- Job: the moving hub of a delta robot. Six ball joints carry it, and a tool spindle turns in it.
- Datum: tool axis, in the plane of the ball centres; z up, mm.
- Balls: three pairs, 120° apart. Each pair lies on a line 27.5 from the axis, its centres 21 either side of the middle. The balls' M5 studs point inward along that line; each collar seats 11 from its ball's centre, with 8 of thread beyond.
- Spindle bearings: two 7901, 12 × 24 × 6, back to back, z = −10.5 to 1.5. They must have no end play.
- Spindle: 15 diameter below the bearings; its 30 flange ends at z = −14.
- The spindle's angle must be settable with a 3 mm gauge pin at the flange's rim.
- Loads: 140 N sideways at z = −68; 315 N in a rod.
- Every gram is accelerated at 140 m/s².
- Quantity: 100 a year.

Low mass with strong M5 threads points to 7075 aluminium. The bore, the groove and the lugs' tops and sides are cut from above in one set-up. The part is then turned over for the lugs' undersides, the round body below them and the gauge pin's hole; the stud threads follow in a jig.

Three lugs, 20 mm wide and 10 mm high, give the studs faces 10 mm either side of the middle. One M5 hole runs through each lug. Two 8 mm threads use 16 of its 20 mm, so the studs don't meet. The lugs end 5 mm beyond the hole's centre.

The round body is 37.5 mm across, from z = −12 to 6. A lip 1.5 mm thick with a 21 mm throat carries the bearings from below, where the hanging load pulls, and clears the 15 mm spindle. Above them a circlip groove takes upward push. The bore is 24.03 mm, so the bearings are bonded in, which removes the circlip's end play.

A 3 mm hole, 15 mm from the axis and 6 mm deep, takes the gauge pin.

The model, in build123d:

```python
"""Platform."""

import math
from build123d import *

LEGS = (0, 120, 240)
WRIST_R = 27.5  # tool axis to each pair of wrist balls
BEARINGS = {"698": (8, 19, 6), "6000": (10, 26, 8), "6902": (15, 28, 7), "7901": (12, 24, 6)}
LEAD_IN = 0.4
SPIGOT_PLAY = 0.03
CUT = Mode.SUBTRACT
ARM_TIP_L = 20
PLATFORM_D, PLATFORM_Z, PLATFORM_LUG_H, PLATFORM_BLEND_R, PLATFORM_EDGE = 37.5, (-12, 6), 10, 3.5, 0.8
SPINDLE_D, SPINDLE_BORE, SPINDLE_BEARING_W = BEARINGS["7901"]
SPINDLE_BEARING_Z = -10.5
CIRCLIP_Z = SPINDLE_BEARING_Z + 2 * SPINDLE_BEARING_W
CIRCLIP_GROOVE_D = 25.2
CIRCLIP_GROOVE_W = 1.3
FLANGE_D = 30
TOOL_GAUGE, TOOL_GAUGE_D, TOOL_GAUGE_L = (FLANGE_D / 2, 0), 3, 6  # mastering: a gauge pin through the flange's notch into the platform


def chamfered(profile):
    """A turned profile of (diameter, z) or (diameter, z, chamfer), as plain (diameter, z) corners."""
    points = []
    for k, (d, z, *size) in enumerate(profile):
        for other in (profile[k - 1], profile[(k + 1) % len(profile)]) if size else ():
            share = size[0] / math.hypot((other[0] - d) / 2, other[1] - z)
            points.append((d + (other[0] - d) * share, z + (other[1] - z) * share))
        points += [] if size else [(d, z)]
    return points


def turn(profile, mode=Mode.ADD):
    with BuildSketch(Plane.XZ) as half:
        Polygon(*[(d / 2, z) for d, z in chamfered(profile)], align=None)
    revolve(half.sketch, Axis.Z, mode=mode)


def sleeve(bore, outside, z0, z1, chamfer_size=None):
    edge = (chamfer_size,) if chamfer_size else ()
    return [(bore, z0), (outside, z0, *edge), (outside, z1, *edge), (bore, z1)]


def rounds(diameter, z0, z1, at=((0, 0),), mode=Mode.ADD, plane=Plane.XY):
    with Locations(*[plane.location * Pos(x, y, (z0 + z1) / 2) for x, y in at]):
        Cylinder(diameter / 2, abs(z1 - z0), mode=mode)


def holes(diameter, z0, z1, at=((0, 0),), plane=Plane.XY):
    rounds(diameter, z0, z1, at, CUT, plane)


def lead_in(diameter, face, inward, at=((0, 0),), size=LEAD_IN):
    with Locations(*[Pos(x, y, face + inward * size / 2) for x, y in at]):
        Cone(*(diameter / 2 + size, diameter / 2)[::inward], size, mode=CUT)


def about(size):
    return -size / 2, size / 2


def raised(sketch, z0, z1, mode=Mode.ADD):
    extrude(Pos(0, 0, z0) * sketch, z1 - z0, dir=(0, 0, 1), mode=mode)


def platform_outline():
    reach = WRIST_R + PLATFORM_LUG_H / 2
    with BuildSketch() as outline:
        Circle(PLATFORM_D / 2)
        with PolarLocations(reach / 2, len(LEGS)):
            Rectangle(reach, ARM_TIP_L)
        fillet(outline.vertices().sort_by_distance((0, 0, 0))[:6], PLATFORM_BLEND_R)
    return outline.sketch


PLATFORM_THROAT_D, PLATFORM_BORE = SPINDLE_BORE - 3, SPINDLE_BORE + SPIGOT_PLAY  # the bearings are bonded, which takes out the circlip's end play

with BuildPart() as platform:
    turn(sleeve(0, PLATFORM_D, *PLATFORM_Z, PLATFORM_EDGE))
    raised(platform_outline(), *about(PLATFORM_LUG_H))
    holes(PLATFORM_THROAT_D, *PLATFORM_Z)
    holes(PLATFORM_BORE, SPINDLE_BEARING_Z, PLATFORM_Z[1])
    lead_in(PLATFORM_BORE, PLATFORM_Z[1], -1)
    holes(CIRCLIP_GROOVE_D, CIRCLIP_Z, CIRCLIP_Z + CIRCLIP_GROOVE_W)
    holes(TOOL_GAUGE_D, PLATFORM_Z[0], PLATFORM_Z[0] + TOOL_GAUGE_L, [TOOL_GAUGE])
    for leg in LEGS:
        holes(5, *about(ARM_TIP_L), [(WRIST_R, 0)], Plane.XZ.rotated((0, 0, leg)))

result = platform.part
```
